Two parallel links raise the seat of a treatment chair. This part covers them from above and keeps fingers out. Measure from the front pivot axis, y along the links, z up, in mm.

- Links: 15 thick, 50 high, centred on x ±88, 430 between pivots. Their top edges have M5 threads at y 180 and 290.
- Pivot screw heads reach x ±107.
- A second cover, 226 wide, moves up and down between this part's sides.
- At the front the part swings from 0° to 36° in a slot 240 wide, at a fixed hood with an inside radius of 45.5 about the pivot; the hood ends 6 behind the pivot.
- At the rear, two upright plates at x ±75 come as near as y 397 at the height of the links' top edges.
- An M16 panel socket for the hand control sits on the centreline at y 115.
- No working load beyond a leaning hand and the plug's pull. Indoors, wiped with disinfectant. 200 a year.

A folded channel takes two bends and no tool, so I cut it from 1.5 mm S235 sheet, fold it and paint it. It doesn't do the whole job by itself: a lip at the front is welded on before painting.

Its width is set from both sides. Outside it measures 236 mm, which leaves 2 mm each side in the 240 mm slot. Inside it is 233 mm, so the 226 mm cover passes with 3.5 mm each side, and the pivot heads clear by 9.5 mm.

The web lies on the links' top edges and runs from y 30 to 385. Its front edge is 40 mm from the pivot, so it clears the hood at every angle. Left open, the gap to the hood's end would narrow from about 30 to 6 mm as the seat rises: a finger fits in at 30 mm and is crushed at 6 mm. So a lip rolled from the same sheet is welded across the web's front edge, 236 mm wide and with an outside radius of 42 mm about the pivot axis. It rises from the web and runs over the pivot to y -5, so the hood's end stays over it at every angle, with a steady gap of about 3 mm. The corner between lip and web still comes up to the hood's end as the seat rises, but it stays about 8 mm wide and open above, so a thicker finger lying there is pushed up and out, not drawn in. The web's rear edge stops about 12 mm short of the upright plates. The sides are 66 mm deep and run further, from y 14 to 412, to cover more of the links' ends.

Four 5.5 mm holes take the M5 screws, and a 16.5 mm hole takes the socket. A 16 mm hole would be too tight: some 0.07 mm of paint on its wall narrows it to about 15.85 mm, and an M16 thread measures up to 15.97 mm. At 16.5 mm, about 16.35 mm is left after painting.

CAD program (build123d, mm):

```python
"""Upper lift cover."""

import math
from build123d import *

Z = Vector(0, 0, 1)
SIDES = (-1, 1)
DOWN = (Align.CENTER, Align.CENTER, Align.MAX)
CLEAR = {3: 3.4, 4: 4.5, 5: 5.5, 6: 6.6, 8: 9, 10: 11, 12: 13.5}


def aim(at, way, across=None):
    """A place at a point, with its z along a way."""
    return Location(Plane(Vector(at), x_dir=across, z_dir=Vector(way)))


def both_sides(half):
    """The corners of a symmetric outline from those of its +x half."""
    return [*half, *[(-c[0], *c[1:]) for c in reversed(half) if c[0]]]


def outline(corners, inset=0):
    """A closed outline through (x, y) corners, moved inward by inset; a third number rounds the corner."""
    turn = sum(a[0] * b[1] - b[0] * a[1] for a, b in zip(corners, [*corners[1:], corners[0]]))
    corners = list(corners if turn > 0 else corners[::-1])
    points, moved = [Vector(c[:2]) for c in corners], []
    for k, corner in enumerate(corners):
        a, b = (Z.cross(points[(k + i) % len(points)] - points[k + i - 1]).normalized() for i in (0, 1))
        radius = corner[2] - inset * math.copysign(1, a.cross(b).Z) if len(corner) == 3 else 0
        moved.append((points[k] + (a + b) * (inset / (1 + a.dot(b))), radius))
    with BuildSketch() as sketch:
        Polygon(*[point for point, _ in moved], align=None)
        for point, radius in moved:
            if radius > 0:
                fillet(sketch.vertices().sort_by_distance(point)[0], radius)
    return sketch.sketch


def drill(places, d, depth, skip=0, mode=Mode.SUBTRACT):
    """Holes in the part at hand, down the z of each place, from skip under it."""
    with Locations(*[place * Pos(0, 0, -skip) for place in places]):
        Cylinder(d / 2, depth, align=DOWN, mode=mode)


def block(x, y, z, mode=Mode.ADD):
    """A box in the part at hand, between two values on each axis."""
    with Locations((sum(x) / 2, sum(y) / 2, sum(z) / 2)):
        Box(abs(x[1] - x[0]), abs(y[1] - y[0]), abs(z[1] - z[0]), mode=mode)


def channel(half, depth, sheet, radius):
    """The section of a sheet folded to a U: outside of the web on y = 0, legs to y = depth."""
    with BuildSketch() as sketch:
        add(outline(both_sides([(half, 0, radius + sheet), (half, depth), (half - sheet, depth), (half - sheet, sheet, radius)])))
    return sketch.sketch


CHEEK_X, CHEEK = 75, 10  # middle and thickness of the plates that carry the pivots
PIVOT = 16
LINK_X = CHEEK_X + CHEEK / 2 + PIVOT / 2
LINK_HALF = 25
LINK_SCREWS = (180, 290)
COVER_SHEET = 1.5
HANDSET_SOCKET = Pos(0, 115, LINK_HALF + COVER_SHEET)
SOCKET_HOLE = 16.5  # passes an M16 thread after painting
COVER_HALF = 118
LIP_RADIUS, LIP_END = 42, -5  # outside of the lip about the pivot axis, and its end under the hood


def link_screws(way):
    return [aim((s * LINK_X, y, way * (LINK_HALF + COVER_SHEET)), way * Z) for s in SIDES for y in LINK_SCREWS]


def lift_cover(way, half, depth, web, legs):
    """A channel on the links' edges; its web is cut back from the ends of its legs."""
    skin = way * (LINK_HALF + COVER_SHEET)
    with BuildPart() as cover:
        with BuildSketch(Plane((0, legs[0], skin), x_dir=(way, 0, 0), z_dir=(0, 1, 0))):
            add(channel(half, depth, COVER_SHEET, 3))
        extrude(amount=legs[1] - legs[0])
        for cut in ((legs[0] - 1, web[0]), (web[1], legs[1] + 1)):
            block((-half - 1, half + 1), cut, (skin + way, skin - way * 8), Mode.SUBTRACT)
        drill(link_screws(way), CLEAR[5], 3)
    return cover.part


with BuildPart() as cover:
    add(lift_cover(1, COVER_HALF, 66, (30, 385), (14, 412)))
    with BuildSketch(Plane.YZ):  # lip, rolled about the pivot axis and welded to the web's front edge
        Circle(LIP_RADIUS)
        Circle(LIP_RADIUS - COVER_SHEET, mode=Mode.SUBTRACT)
        with Locations((LIP_END, LINK_HALF + COVER_SHEET / 2)):
            Rectangle(LIP_RADIUS - LIP_END, LIP_RADIUS, align=(Align.MIN, Align.MIN), mode=Mode.INTERSECT)
    extrude(amount=COVER_HALF, both=True)
    drill([HANDSET_SOCKET], SOCKET_HOLE, COVER_SHEET)

result = cover.part
```
